Background: a 200 W servo turns a robot's forearm through a toothed belt, and the belt has to be tensioned by shifting the motor. This part holds the motor to the housing.

Requirements, from the motor's axis:
- Motor: 60 mm square flange, pilot 50 × 3, four 5.5 mm holes on a 70 circle at 45°.
- Housing: a flat pad on its outside, 74 along the belt (34 toward the driven pulley, 40 away from it) and 100 across it, with a 52 mm opening for the pulley. Four M5 threads at ±20 along the belt and ±37 across.
- Travel: 2 mm each way along the belt.
- The housing screws must be reachable with the motor in place.
- Belt pull: 71 N at peak torque.
- It must keep the opening closed against dust and hose-down, IP56; the joint gets liquid gasket. One per robot, 1,000 a year.

A flat plate does the whole job, so it is laser-cut from 6.35 mm S235, tapped in a jig and zinc plated. That thickness gives the motor's M5 screws more than one diameter of thread without nuts, which nobody could reach behind the plate. A belt pull of 71 N is small for it.

The plate is 60 × 90: as wide as the motor, and longer across the belt so that the housing screws stand clear. At ±37 their 8.5 mm heads miss the motor's flange by almost 3 mm, and the fitter can tighten them after setting the belt. At both ends of its travel the plate still overlaps the pulley's opening by 2 mm.

Those four holes are slots, 5.5 wide with 4 mm of travel along the belt. The centre hole is 50.3, so the pilot locates the motor on the plate and the slots do all the adjusting.

The part in FreeCAD (millimetres):

```python
"""J4 motor plate."""

import math
import FreeCAD as App
import Part
from FreeCAD import Vector

CLEARANCE = {3: 3.4, 4: 4.5, 5: 5.5, 6: 6.6, 8: 9, 10: 11}
THICK = 6.35
CENTRE = (0, 0)


def polar(radius, angle, about=CENTRE):
    return (about[0] + radius * math.cos(math.radians(angle)), about[1] + radius * math.sin(math.radians(angle)))


def circle_of(count, diameter, start=0, about=CENTRE):
    return [polar(diameter / 2, start + 360 * k / count, about) for k in range(count)]


def grid(us, vs, about=CENTRE):
    return [(about[0] + u, about[1] + v) for u in us for v in vs]


def tangents(rounds):
    """An outline is a list of rounds (u, v, radius), anticlockwise, joined by tangents.
    Gives the start, middle and end of each arc."""
    normals = []
    for (u0, v0, r0), (u1, v1, r1) in zip(rounds, [*rounds[1:], rounds[0]]):
        normals.append(math.degrees(math.atan2(v1 - v0, u1 - u0) - math.acos((r0 - r1) / math.hypot(u1 - u0, v1 - v0))))
    arcs = []
    for k, (u, v, r) in enumerate(rounds):
        first, last = normals[k - 1], normals[k]
        sweep = (last - first) % 360
        arcs.append([Vector(*polar(r, first + sweep * share, (u, v)), 0) for share in (0, 0.5, 1)])
    return arcs


def outline(rounds):
    arcs, edges = tangents(rounds), []
    for arc, following in zip(arcs, [*arcs[1:], arcs[0]]):
        edges.append(Part.Arc(*arc).toShape())
        edges.append(Part.LineSegment(arc[2], following[0]).toShape())
    return Part.Wire(edges)


def oblong(u0, u1, v0, v1, radius):
    return [(u0 + radius, v0 + radius, radius), (u1 - radius, v0 + radius, radius), (u1 - radius, v1 - radius, radius), (u0 + radius, v1 - radius, radius)]


def slot(spot, width, travel):
    return [(spot[0] - travel / 2, spot[1], width / 2), (spot[0] + travel / 2, spot[1], width / 2)]


ROLL_SERVO = {"pilot": 50, "bolt_circle": 70, "bolt": 5}
J4_SLOTS = ((-20, 20), (-37, 37))

# round holes and tapped holes (spots, diameter)
holes = [([CENTRE], ROLL_SERVO["pilot"] + 0.3)]
tapped = [(circle_of(4, ROLL_SERVO["bolt_circle"], 45), ROLL_SERVO["bolt"])]
windows = [slot(s, CLEARANCE[5], 4) for s in grid(*J4_SLOTS)]

plate = Part.Face(outline(oblong(-30, 30, -45, 45, 8))).extrude(Vector(0, 0, THICK))

cutters = []
for spots, diameter in [*holes, *tapped]:
    for x, y in spots:
        cutters.append(Part.makeCylinder(diameter / 2, THICK, Vector(x, y, 0)))
for window in windows:
    cutters.append(Part.Face(outline(window)).extrude(Vector(0, 0, THICK)))

result = plate.cut(cutters)
Part.show(result)
```
